- Carries a robot's bending wrist on the output of its roll reducer.
- Datum: the wrist's centre; x forward along the roll axis, y along the bend axis.
- Roll reducer at x = −232 mm: twelve M10 on a 146 mm circle, 86 mm spigot 5 mm high.
- Bend reducer at y = +68 mm: ten M10 on a 124 mm circle, 92 mm spigot 5 mm high.
- Opposite, a 55 mm trunnion is pressed in with its shoulder at y = −58 mm.
- A bearing, 80 mm outside, from x = −74 to −58 mm. The shafts come in from behind with a 71 mm bevel pinion on; an 82 mm bevel wheel enters from +y.
- The swinging part passes 71 mm from the bend axis, and 82 mm from it between y = 30 and 77 mm. It swings 122.5° either way, where its flank lies 3 mm off the tube; just beyond, a 25 mm stop pad on it meets the tube at about x = −140 mm.
- Zero gauges: one, M12x1.5, sits in this part at z = 91 mm and reaches the roll reducer's case at x = −240 mm. The other sits in the swinging part and points at this one at x = −90 mm, y = −54 mm.
- Load: 240 kg, 0.57 m ahead of the bend axis; 3,600 N m at peak about either axis.
- It also closes the gears' oil room. 30 a year.

Two hollow drums meet at a right angle here, with gears inside and bearings that must line up. Ductile iron, sand-cast, gives that as one oil-tight piece at 30 a year, and one clamping can reach several seats.

- **Tube:** 84 mm inside, stepping to the 80 mm bearing seat and a 74 mm throat, so the bevel pinion passes from behind. The wall thins from 19 mm at the flange to about 9 mm at x = −84 mm. There the load at peak bends it with 3,600 × 0.65 / 0.57 = 4,100 N m, or 73 MPa; peak roll adds 32 MPa in shear.
- **Flange:** 170 mm across and 18 mm thick, faced on both sides so that the screw heads sit flat.
- **Head:** 124 mm across, widening to a 156 mm rim for the bend reducer. Both clear the swinging part.
- **Trunnion bore:** 18 mm long, for the press fit.

Reamed 8 mm holes clock both reducers. A threaded hole and a notch serve the gauges that set the axes' zeros.

CAD program (build123d, mm):

```python
"""Wrist neck."""

import math
from collections import namedtuple
from build123d import *

ADD = Mode.ADD
CUT = Mode.SUBTRACT
PITCH = {3: 0.5, 4: 0.7, 5: 0.8, 6: 1, 8: 1.25, 10: 1.5, 12: 1.75, 16: 2, 20: 2.5, 24: 3}
CLEARANCE = {3: 3.4, 4: 4.5, 5: 5.5, 6: 6.6, 8: 9, 10: 11, 12: 13.5, 16: 17.5, 24: 26}
SPOT_FACE = {5: 10, 6: 11, 8: 15, 10: 18, 12: 20, 16: 26}
HOUSING_FIT = 0.015
DRILL_POINT = 0.3  # of the diameter, at 118 degrees
LEAD_IN = 1
PLUG_M = 12
FINE_PITCH = 1.5
EDGE_BREAK = 1
WAYS = {"+X": Rot(0, 90, 0), "-X": Rot(0, -90, 0), "+Y": Rot(-90, 0, 0), "-Y": Rot(90, 0, 0), "+Z": Rot(0, 0, 0), "-Z": Rot(180, 0, 0)}
ORIGIN = WAYS["+Z"]
Holes = namedtuple("Holes", "on spots d depth kind sunk sunk_d through pitch", defaults=(0, 0, False, 0))
Mouth = namedtuple("Mouth", "on d sunk", defaults=(0,))  # of a bore that has a lead-in, so far under its face


def facing(way, x=0, y=0, z=0):
    """A place whose z points that way."""
    return Pos(x, y, z) * WAYS[way]


def polar(r, angle, x=0, y=0):
    return (x + r * math.cos(math.radians(angle)), y + r * math.sin(math.radians(angle)))


def ring(circle, count, start=0):
    return [polar(circle / 2, start + 360 * k / count) for k in range(count)]


def clear(on, spots, m, depth, sunk=0):
    return Holes(on, spots, CLEARANCE[m], depth, "drill", sunk, SPOT_FACE[m] if sunk else 0, True)


def tapped(on, spots, m, depth, through=False, pitch=0):
    return Holes(on, spots, m, depth, "tap", through=through, pitch=pitch or PITCH[m])


def jig_reamed(on, spots, d, depth):
    """Blind, and reamed down to the drill's cone."""
    return Holes(on, spots, d, depth, "jig ream")


def plain(on, spots, d, depth, through=True):
    return Holes(on, spots, d, depth, "drill", through=through)


def seat_d(bearing):
    return bearing[1] - HOUSING_FIT


def gauge_hole(notch, near, far):
    """The thread of a mastering cartridge, through what lies between near and far over the face that has its notch."""
    return tapped(notch * Pos(0, 0, far), [(0, 0)], PLUG_M, far - near, True, FINE_PITCH)


def gauge_notch(on):
    return plain(on, [(0, 0)], 6, 0.5, False)


def core_hole(h):
    """Diameter and full depth of the drill that goes first."""
    if h.kind == "tap":
        return round(h.d - h.pitch + 0.01, 1), h.depth + 2 * h.pitch
    return (h.d - 0.2 - 0.3 * (h.d > 13), h.depth + (h.kind == "ream")) if "ream" in h.kind else (h.d, h.depth)


def drill(*patterns):
    for h in patterns:
        d, deep = core_hole(h)
        mouth = [(h.sunk_d / 2, 0), (h.sunk_d / 2, -h.sunk), (h.d / 2, -h.sunk)] if h.sunk else [(h.d / 2, 0)]
        step = [(d / 2, -z) for z in sorted({h.depth, deep})] if d < h.d else []
        foot = [(0, -h.depth)] if h.through else [*step, (0, -deep - DRILL_POINT * d)]
        bit = Solid.revolve(Face(Wire.make_polygon([(r, 0, z) for r, z in [(0, 0), *mouth, (h.d / 2, -h.depth), *foot]])), 360, Axis.Z)
        add([h.on * Pos(x, y) * bit for x, y in h.spots], mode=CUT)


def outline(points, radius=0):
    """A polygon; a point's third number, or else radius, rounds its corner."""
    corners = [p[:2] for p in points]
    if sum(a[0] * b[1] - a[1] * b[0] for a, b in zip(corners, corners[1:] + corners[:1])) < 0:
        points, corners = points[::-1], corners[::-1]
    with BuildSketch() as s:
        Polygon(*corners, align=None)
        for p in points:
            if r := p[2] if len(p) > 2 else radius:
                fillet(s.vertices().sort_by_distance((p[0], p[1], 0))[0], r)
    return s.sketch


def disc(d):
    with BuildSketch() as s:
        Circle(d / 2)
    return s.sketch


def egg(x0, y0, r0, x1, y1, r1):
    """Two circles and their tangents."""
    way = math.degrees(math.atan2(y1 - y0, x1 - x0))
    lean = math.degrees(math.acos((r0 - r1) / math.hypot(x1 - x0, y1 - y0)))
    with BuildSketch() as s:
        with BuildLine():
            a = ThreePointArc(*[polar(r0, way + k, x0, y0) for k in (lean, 180, -lean)])
            b = ThreePointArc(*[polar(r1, way + k, x1, y1) for k in (-lean, 0, lean)])
            Line(a @ 1, b @ 0)
            Line(b @ 1, a @ 0)
        make_face()
    return s.sketch


def slab(on, sketch, z0, z1, mode=ADD):
    extrude(on * Pos(0, 0, z0) * sketch, z1 - z0, dir=Plane(on).z_dir, mode=mode)


def drum(on, d, z0, z1, mode=ADD):
    with Locations(on * Pos(0, 0, (z0 + z1) / 2)):
        Cylinder(d / 2, abs(z1 - z0), mode=mode)


def turned(profile, on=ORIGIN, mode=ADD):
    """A profile of (radius, height) about the z of that place."""
    revolve(on * Rot(90, 0, 0) * outline(profile), Axis(on.position, Plane(on).z_dir), mode=mode)


def faced_pad(on, sketch, depth, stock):
    """A seat on a casting. Its edge is cast with a bevel, so that it is left broken when the stock is faced off."""
    with BuildPart() as p:
        slab(ORIGIN, sketch, -depth, stock)
        chamfer(p.faces().sort_by(Axis.Z)[-1].edges(), EDGE_BREAK + stock)
    return on * p.part


def lead_in(*mouths):
    for m in mouths:
        turned([(m.d / 2 - LEAD_IN, 0), (m.d / 2 + LEAD_IN, 0), (m.d / 2 - LEAD_IN, -2 * LEAD_IN)], m.on * Pos(0, 0, -m.sunk), CUT)


def stepped(outside, inside=(), start=0, edge=0.5):
    """The profile of a turned piece from its steps, each (diameter, where it ends); outer corners are chamfered, and a low step is a lead-in cone."""
    def chain(steps):
        return [(d / 2, z) for (d, end), begin in zip(steps, [start, *(s[1] for s in steps)]) for z in (begin, end)]
    points = chain(outside) + chain(inside or [(0, outside[-1][1])])[::-1]
    profile = []
    for a, b, c in zip(points[-1:] + points, points, points[1:] + points[:1]):
        back, on = Vector(*a) - Vector(*b), Vector(*c) - Vector(*b)
        size = min(edge, back.length / 2.5, on.length / 2.5)
        short, long = sorted((back, on), key=lambda v: v.length)
        if b[0] and back.cross(on).Z < 0 and short.length < 0.6:
            profile.append(tuple(Vector(*b) + long.normalized() * 2 * short.length)[:2])
        elif b[0] and back.cross(on).Z < 0:
            profile += [tuple(Vector(*b) + way.normalized() * size)[:2] for way in (back, on)]
        else:
            profile.append(b)
    return profile


Key = namedtuple("Key", "w h length shaft_depth hub_depth")  # DIN 6885 A, some in its low form
LOW_KEY = Key(6, 4, 12, 2.5, 1.6)
Reducer = namedtuple("Reducer", "ratio flange_d flange_t body_d body_h pilot_d pilot_h core_d out_d out_h nose_d case_ring case_screw out_ring out_screw")
REDUCER_1 = Reducer(71, 510, 75, 448, 127, 440, 6, 400, 400, 135, 180, ring(476, 24, 7.5), 12, ring(330, 18), 16)
REDUCER_2 = Reducer(267, 456, 32, 392, 53, 360, 10, 320, 406, 120, 130, ring(428, 36, 5), 12, ring(186, 16, 11.25), 16)
REDUCER_3 = Reducer(252, 310, 28, 262, 45, 250, 24, 216, 256, 60, 120, ring(284, 24, 7.5), 10, ring(180, 14), 16)
REDUCER_4 = Reducer(71, 240, 22, 196, 50, 184, 10, 166, 166, 58, 86, ring(216, 12, 15), 10, ring(146, 12, 15), 10)
REDUCER_5 = Reducer(65, 232, 20, 184, 44, 184, 20, 156, 156, 50, 92, ring(210, 16, 11.25), 8, ring(124, 10, 18), 10)
REDUCER_6 = Reducer(84, 214, 16, 174, 29, 170, 30, 144, 156, 34, 60, ring(194, 16, 11.25), 8, ring(124, 8, 22.5), 10)
NOSE_H = 5
REDUCERS = dict(enumerate((REDUCER_1, REDUCER_2, REDUCER_3, REDUCER_4, REDUCER_5, REDUCER_6), 1))
CLOCK_D = 8
CLOCK_IN = 10
CARRIER_PINS = {n: Rot(0, 0, 180 / len(r.out_ring) * (n in (1, 3))) * facing("-Z", math.hypot(*r.out_ring[0]), 0, r.out_h) for n, r in REDUCERS.items()}
Bevel = namedtuple("Bevel", "module teeth mate face bore hub back key shim")  # back: from the apex to the hub's end; shim: its diameter
SHIM_T = 1
BEND_PINION = Bevel(3, 22, 26, 13, 40, 54, 57, LOW_KEY, 56)
BEND_PINION_SEAT = BEND_PINION.back + SHIM_T


def clock_hole(on):
    return jig_reamed(on, [(0, 0)], CLOCK_D, CLOCK_IN + 1)


ROLL_FACE = facing("+X", -290)
NECK_X = -290 + REDUCER_4.out_h
NECK_FLANGE_D, NECK_FLANGE_T = 170, 18
NECK_COLLAR_D, NECK_COLLAR_H = 124, 3  # the flange's back is faced down to this collar, for the screws' heads
NECK_TUBE = [(0, NECK_X), (61, NECK_X), (61, -205), (54, -160, 200), (50, -60), (50, 0), (0, 0)]
NECK_HEAD_D, NECK_HEAD_Y, NECK_RIM_D, NECK_RIM_Y, NECK_ROOM_D = 124, -58, 156, 40, 92
BEND_FACE_Y = 118
BEND_FACE = facing("-Y", 0, BEND_FACE_Y)
NECK_FACE_Y = BEND_FACE_Y - REDUCER_5.out_h
NECK_BEARING = (50, 80, 16)
NECK_BEARING_X = -BEND_PINION_SEAT - NECK_BEARING[2]
NECK_SEAT_X, NECK_SPIGOT, NECK_BORE, NECK_THROAT = NECK_BEARING_X - 10, 14, 84, 74  # both wrist shafts go in from behind with their pinions on
TRUNNION_D = 55
TRUNNION_Y = (-40, -79)
NECK_FLANGE_HOLES = clear(facing("+X", NECK_X + NECK_FLANGE_T), REDUCER_4.out_ring, 10, NECK_FLANGE_T)
NECK_RIM_HOLES = tapped(facing("+Y", 0, NECK_FACE_Y), REDUCER_5.out_ring, 10, 19)
ROLL_GAUGE, BEND_GAUGE = ROLL_FACE * Pos(-91, 0, REDUCER_4.body_h), facing("-Y", -90, -54)  # on the neck and on the swing frame
NECK_GAUGE_HOLE, NECK_NOTCH = gauge_hole(ROLL_GAUGE, 10, 26), gauge_notch(BEND_GAUGE)
NECK_CLOCK_HOLES = [clock_hole(ROLL_FACE * CARRIER_PINS[4]), clock_hole(BEND_FACE * CARRIER_PINS[5])]
NECK_MOUTHS = [Mouth(facing("-X", NECK_X), REDUCER_4.nose_d), Mouth(NECK_RIM_HOLES.on, NECK_ROOM_D), Mouth(facing("-Y", 0, NECK_HEAD_Y), TRUNNION_D)]


def wrist_neck_casting(stock=0):
    along, across = facing("+X"), facing("+Y")
    with BuildPart() as p:
        turned(NECK_TUBE, along)
        turned(stepped([(NECK_FLANGE_D, NECK_X + NECK_FLANGE_T + stock)], start=NECK_X - stock, edge=EDGE_BREAK + stock), along)
        add(faced_pad(NECK_FLANGE_HOLES.on * Pos(0, 0, NECK_COLLAR_H + EDGE_BREAK), disc(NECK_COLLAR_D), NECK_FLANGE_T, 1))
        add(faced_pad(NECK_GAUGE_HOLE.on, egg(15, 0, 13, 0, 0, 10.5), NECK_GAUGE_HOLE.depth, stock))
        drum(BEND_GAUGE, 20, -8, 0)
        drum(across, NECK_HEAD_D - 16, NECK_HEAD_Y - stock, 0)
        turned([(0, NECK_HEAD_Y), (NECK_HEAD_D / 2, NECK_HEAD_Y, 8), (NECK_HEAD_D / 2, NECK_RIM_Y - 8), (NECK_RIM_D / 2, NECK_RIM_Y + 2),
                (NECK_RIM_D / 2, NECK_FACE_Y - EDGE_BREAK), (NECK_RIM_D / 2 - EDGE_BREAK - stock, NECK_FACE_Y + stock), (0, NECK_FACE_Y + stock)], across)
        drum(across, NECK_ROOM_D - 6, TRUNNION_Y[0], NECK_FACE_Y + stock, CUT)
        drum(across, NECK_ROOM_D - 2 * stock, NECK_FACE_Y - NOSE_H - 1 + stock, NECK_FACE_Y + stock, CUT)
        drum(across, TRUNNION_D - 2 * stock, NECK_HEAD_Y - stock, 0, CUT)
        drum(along, NECK_THROAT, NECK_X - stock, 0, CUT)
        drum(along, seat_d(NECK_BEARING) - 2 * stock, NECK_X - stock, -BEND_PINION_SEAT, CUT)
        drum(along, NECK_BORE, NECK_X + NECK_SPIGOT, NECK_SEAT_X, CUT)
        drum(along, REDUCER_4.nose_d - 2 * stock, NECK_X - stock, NECK_X + NECK_SPIGOT, CUT)
    return p.part


with BuildPart() as p:
    add(wrist_neck_casting())
    drill(NECK_FLANGE_HOLES, NECK_RIM_HOLES, *NECK_CLOCK_HOLES, NECK_GAUGE_HOLE, NECK_NOTCH)
    lead_in(*NECK_MOUTHS)

result = p.part
```
